The wrist of a small robot hangs between two side pieces 25 mm apart; this one also takes the rod that keeps the tool level. From the wrist axis, which turns in a flanged ball bearing 9 mm outside, the rod's M3 pin is 27 mm forward and 16.5 mm up. Two bars with M3 threads in their ends join the sides and hold a tool servo. For a forward tool they are 34 mm forward, at 12.8 below and 15.8 above. For a tool that points down, both are 12.8 below, at 7.4 and 36 forward. Servo cases vary, so the spacing needs some adjustment. The rod pulls up to 7 N. Production is 1,500 a year.

The loads are tiny, so the hole positions decide the shape. It is a flat plate of 2 mm 6061-T6, laser-cut, about 47 × 37 mm.

The lower front bar sits within 2 mm of the same place in both arrangements, so three slots serve for four positions. Each is 5.2 × 3.2 mm and gives an M3 screw 2 mm of travel. The two lower slots run level and the upper one upright, each along the line between its pair of bars, so the spacing can follow the servo. For a downward tool the bars sit at the outer ends of their slots.

The bearing's seat is reamed to 8.99 mm for a light press, with 3 mm of metal round its rear. The rod's pin has a 3.2 mm hole in a lug at the top. A window in the middle leaves a frame that joins bearing, lug and slots.

The part in FreeCAD (millimetres):

```python
"""Near cheek."""

import math
import FreeCAD as App
import Part
from FreeCAD import Vector

T = 2.0
CORNER_R = 1.5
CLEAR = {2: 2.2, 3: 3.2, 4: 4.4}
LEAD_IN = 0.3
F684 = dict(bore=4, outside=9, width=4, inner=5.6, flange=10.3, lip=1.0, corner=0.1)
PRESS = 0.01  # seats are reamed this much under the bearing (N7)
SEAT4 = F684["outside"] - PRESS
MICRO_HOLES = 28
FRONT_ARM = (-27, 16.5)
BAR_X, BAR_LOW = -34, -12.8
BAR_OFFSET = 0.3  # each bar's M2 thread lies this far toward the servo, so that its corner clears the case
BAR_PITCH = MICRO_HOLES + 2 * BAR_OFFSET
CHEEK_BACK = [(-4.5, -16.5), (-3.5, -9), (0, 0, 7.5), (-7.5, 5.5), (-10.5, 5.5)]
CHEEK_FRONT = [(-38, 20), (-38, 12), (-33, 8.5), (-33, -6.5), (-39.5, -9.5), (-39.5, -16.5)]
NEAR_CHEEK_TOP = [(-22, 12), (*FRONT_ARM, 4)]
CHEEK_WINDOW_FRONT = [(-25, 8), (-28.5, 8)]
NEAR_CHEEK_WINDOW = [(-28.5, -9), (-10, -9), (-10, -4)]
CHEEK_SLOT = 5.2
CHEEK_SLOTS = [(BAR_X - 1, BAR_LOW, 0), (BAR_X + BAR_PITCH - 3, BAR_LOW, 0), (BAR_X, BAR_LOW + BAR_PITCH - 0.5, 90)]  # x, y, tilt


def reach(origin, angle, point):
    """A point of a link that lies at origin, turned by angle."""
    c, s = math.cos(math.radians(angle)), math.sin(math.radians(angle))
    return Vector(origin[0] + point[0] * c - point[1] * s, origin[1] + point[0] * s + point[1] * c, 0)


def outline(nodes, corner=CORNER_R):
    """A face drawn counter-clockwise through corners (x, y) and tangent round the ends (x, y, radius)."""
    ring = [(*node, 0)[:3] for node in nodes]
    sides = []
    for a, b in zip(ring, ring[1:] + ring[:1]):
        heading = math.atan2(b[1] - a[1], b[0] - a[0]) + math.asin((a[2] - b[2]) / math.dist(a[:2], b[:2]))
        sides.append(math.degrees(heading) - 90)
    arcs = []
    for k, a in enumerate(ring):
        if a[2]:
            turn = (sides[k] - sides[k - 1]) % 360
            start, middle, end = (a[2], 0), (a[2], 0), (a[2], 0)
        else:
            turn = (sides[k] - sides[k - 1] + 180) % 360 - 180
            half = math.radians(abs(turn) / 2)
            trim = corner * math.tan(half)
            inset = math.copysign(corner / math.cos(half) - corner, turn)
            start, middle, end = (0, -trim), (-inset, 0), (0, trim)
        arcs.append((
            reach(a, sides[k - 1], start),
            reach(a, sides[k - 1] + turn / 2, middle),
            reach(a, sides[k], end),
        ))
    edges = []
    for arc, following in zip(arcs, arcs[1:] + arcs[:1]):
        edges.append(Part.Arc(*arc).toShape())
        edges.append(Part.LineSegment(arc[2], following[0]).toShape())
    return Part.Face(Part.Wire(edges))


def slot(x, y, tilt):
    """A slot through the sheet, CHEEK_SLOT long overall."""
    r = CLEAR[3] / 2
    h = CHEEK_SLOT / 2 - r
    wire = Part.Wire([
        Part.LineSegment(Vector(-h, -r, 0), Vector(h, -r, 0)).toShape(),
        Part.Arc(Vector(h, -r, 0), Vector(h + r, 0, 0), Vector(h, r, 0)).toShape(),
        Part.LineSegment(Vector(h, r, 0), Vector(-h, r, 0)).toShape(),
        Part.Arc(Vector(-h, r, 0), Vector(-h - r, 0, 0), Vector(-h, -r, 0)).toShape(),
    ])
    solid = Part.Face(wire).extrude(Vector(0, 0, T))
    solid.Placement = App.Placement(Vector(x, y, 0), App.Rotation(Vector(0, 0, 1), tilt))
    return solid


def holes(points, d):
    """Through holes, square to the sheet."""
    return [Part.makeCylinder(d / 2, T, Vector(x, y, 0)) for x, y in points]


def seats(points, d):
    """Reamed bearing seats, with a lead-in on the face that the bearing enters by."""
    lead_ins = [Part.makeCone(d / 2, d / 2 + LEAD_IN, LEAD_IN, Vector(x, y, T - LEAD_IN)) for x, y in points]
    return holes(points, d) + lead_ins


def cheek_blank(top, window):
    """The slots take the bars upright or level, for a tool that points forward or down."""
    blank = outline(CHEEK_BACK + top + CHEEK_FRONT).extrude(Vector(0, 0, T))
    opening = outline(window + CHEEK_WINDOW_FRONT, 1).extrude(Vector(0, 0, T))
    return blank.cut([opening] + [slot(x, y, tilt) for x, y, tilt in CHEEK_SLOTS])


cheek = cheek_blank(NEAR_CHEEK_TOP, NEAR_CHEEK_WINDOW)
cheek = cheek.cut(holes([FRONT_ARM], CLEAR[3]))
cheek = cheek.cut(seats([(0, 0)], SEAT4))

result = cheek
Part.show(result)
```
